Floor pan of a bench-top slide stainer. Dimensions in mm: x from the cabinet's middle, y from the hood's front, z from the bench.
- It joins end plates 1,160 apart, with M4 threads at y 55, 270, 390, z 35.
- A spill tray with 14 kg of liquid lies on it at z 23.5. The tray's 16 mm drain drops at x/y -110/236, then runs rearward at z 11.5 to y 445. Both go in from above, tilted 7°.
- M4 fixings at x/y: beam -270/328, 0/328, 270/328; blower 500/300, 540/260; air duct 561.5/256, 561.5/290; earth 440/385, 470/350; pipe clip -90/375, from below; apron ±170/44, ±510/44, from below.
- The blower draws 9 m³/h through the floor.
- Rear face at y 417: water valve at x -40, z 47, whose G3/4 inlet (26.4 mm) passes through, with M4 threads 22.5 to each side at the same height; 27 x 31 mains inlet at x 500, z 56; a screwed-on cover.
- Tools from behind must reach electronics at x 100 to 470, above z 42.
- 200 yearly.

The pan has to span 1,160 mm with 14 kg of liquid on it, only 22 mm above the bench. A flat 1.5 mm sheet could not: 5 x 137 N x 1160³ / (384 x 210,000 x 109) gives about 120 mm of sag. So the front edge is folded up 36 mm and the rear 78 mm. The rear wall drops to 20 mm at the electronics, where tools come in.

It is laser cut and bent from DC01 steel, which needs no tooling at 200 a year, and powder coated against rust. The sheet would hold only two turns of an M4 thread, so nuts and studs are clinched in.

A 22 x 206 mm slot lets the drain pipe through while the tray is tilted, with 3 mm to spare on each side. Four slots of 34 x 6 mm feed the blower: 0.0025 m³/s through 785 mm² is 3.2 m/s. End flanges 20 mm high take the screws into the end plates.

The part in FreeCAD (millimetres):

```python
"""Base."""

import FreeCAD as App
import Part
from FreeCAD import Vector

WIDTH = 1180
END_T = 10
INNER = WIDTH / 2 - END_T
SHEET = 1.5
FLANGE = 20
RUN = INNER - 2 * SHEET
FLOOR = 22
BASE_LIP = 36
REAR, SILL, LOW_SILL, HATCH = 417, 100, 42, (100, 470)  # the rear wall is cut low behind board and supply
STATIONS = 14
PITCH = 80
STATION_X = [(n - (STATIONS - 1) / 2) * PITCH for n in range(STATIONS)]
RINSE_X, DRYER_X = STATION_X[6], STATION_X[-1]
DRAIN_X = -110
DRAIN_D = 16
VALVE_Z = 47
DUCT_W = 61
BLOWER_Y = 280
BLOWER_HOLES = 40
BEAM_Y = 311
INLET_X = 500
INLET_Z = 56
CLEAR = {3: 3.4, 4: 4.5, 5: 5.5}
X, Y, Z = Vector(1, 0, 0), Vector(0, 1, 0), Vector(0, 0, 1)
SIDES = (-1, 1)

BASE_FIX = [Vector(s * INNER, y, 35) for s in SIDES for y in (55, 270, 390)]
APRON_FIX = [Vector(x, 44, FLOOR) for x in range(-510, 511, 340)]
BEAM_STUDS = [Vector(x, BEAM_Y + 17, FLOOR) for x in (-270, 0, 270)]
SILL_FIX = [Vector(x, REAR, (LOW_SILL if HATCH[0] < x < HATCH[1] else SILL) - 8) for x in (-540, -260, 20, 130, 440, 540)]
VALVE_FIX = [Vector(RINSE_X + s * 22.5, REAR, VALVE_Z) for s in SIDES]
CLIP_FIX = Vector(DRAIN_X + 20, 375, FLOOR)
BLOWER_FIX = [Vector(DRYER_X + s * BLOWER_HOLES / 2, BLOWER_Y - s * BLOWER_HOLES / 2, FLOOR) for s in SIDES]
DUCT_FIX = [Vector(DRYER_X + DUCT_W / 2 + 11, y, FLOOR) for y in (256, 290)]
EARTHS = {"inlet": Vector(470, 350, FLOOR), "star": Vector(440, 385, FLOOR)}
VALVE = Vector(RINSE_X, REAR - SHEET, VALVE_Z)


def folded(points, t, run):
    """Sheet of thickness t on the left of a line through points, square left turns with inside radii of t, extruded by run."""
    normal = Vector(run).normalize()
    ways = [(b - a).normalize() for a, b in zip(points, points[1:])]
    first, last = normal.cross(ways[0]) * t, normal.cross(ways[-1]) * t
    faces = []
    for depth, start, end in ((0, points[0], points[-1]), (t, points[0] + first, points[-1] + last)):
        edges = []
        for corner, a, b in zip(points[1:], ways, ways[1:]):
            centre = corner + (b - a) * (2 * t)
            r = 2 * t - depth
            p, q = centre - b * r, centre + a * r
            middle = centre + (a - b).normalize() * r
            edges += [Part.LineSegment(start, p).toShape(), Part.Arc(p, middle, q).toShape()]
            start = q
        edges.append(Part.LineSegment(start, end).toShape())
        faces.append(edges)
    outer, inner = faces
    tail = Part.LineSegment(points[-1], points[-1] + last).toShape()
    head = Part.LineSegment(points[0] + first, points[0]).toShape()
    return Part.Face(Part.Wire(outer + [tail] + inner[::-1] + [head])).extrude(run)


def level_web(z, y0, y1):
    """A level web, outer face at z, whose end flanges turn up."""
    points = [Vector(x, y0, h) for x, h in ((INNER, z + FLANGE), (INNER, z), (-INNER, z), (-INNER, z + FLANGE))]
    return folded(points, SHEET, Vector(0, y1 - y0, 0))


def block(x0, x1, y0, y1, z0, z1):
    return Part.makeBox(x1 - x0, y1 - y0, z1 - z0, Vector(x0, y0, z0))


def drill(places, d, axis, depth=4):
    """Cylinders that reach depth to each side of the places."""
    return [Part.makeCylinder(d / 2, 2 * depth, p - axis * depth, axis) for p in places]


def slot(x, y, length, width):
    """A slot along Y through the floor, centred at x, y."""
    r = width / 2
    h = length / 2 - r
    a, b = Vector(x + r, y - h, FLOOR), Vector(x + r, y + h, FLOOR)
    c, d = Vector(x - r, y + h, FLOOR), Vector(x - r, y - h, FLOOR)
    wire = Part.Wire([
        Part.LineSegment(a, b).toShape(),
        Part.Arc(b, Vector(x, y + h + r, FLOOR), c).toShape(),
        Part.LineSegment(c, d).toShape(),
        Part.Arc(d, Vector(x, y - h - r, FLOOR), a).toShape(),
    ])
    return Part.Face(wire).extrude(Vector(0, 0, SHEET))


profile = [(30, FLOOR + BASE_LIP), (30, FLOOR), (REAR, FLOOR), (REAR, SILL)]
base = folded([Vector(-RUN, y, z) for y, z in profile], SHEET, Vector(2 * RUN, 0, 0))
base = base.fuse(level_web(FLOOR, 36, REAR - 6)).removeSplitter()

cuts = drill(BASE_FIX, CLEAR[4], X) + drill(VALVE_FIX, CLEAR[4], Y)
cuts += drill(SILL_FIX, 5.4, Y) + drill(APRON_FIX + [CLIP_FIX], 5.4, Z)
cuts += drill(BEAM_STUDS + BLOWER_FIX + DUCT_FIX + [EARTHS[n] for n in ("inlet", "star")], 4, Z)
cuts += drill([VALVE], 28, Y)
cuts.append(block(*HATCH, REAR - SHEET, REAR, LOW_SILL, SILL))

# lets the drain pipe through, and a leak out
drain_w = DRAIN_D + 6
drain = block(DRAIN_X - drain_w / 2, DRAIN_X + drain_w / 2, 305 - 103, 305 + 103, FLOOR, FLOOR + SHEET)
cuts.append(drain.makeFillet(3, [e for e in drain.Edges if e.BoundBox.ZLength > SHEET / 2]))

# the dryer's intake
cuts += [slot(DRYER_X + (n - 1.5) * 9, BLOWER_Y, 34, 6) for n in range(4)]

cuts.append(block(INLET_X - 27.4 / 2, INLET_X + 27.4 / 2, REAR - 4, REAR + 4, INLET_Z - 31.4 / 2, INLET_Z + 31.4 / 2))

result = base.cut(cuts).removeSplitter()
Part.show(result)
```
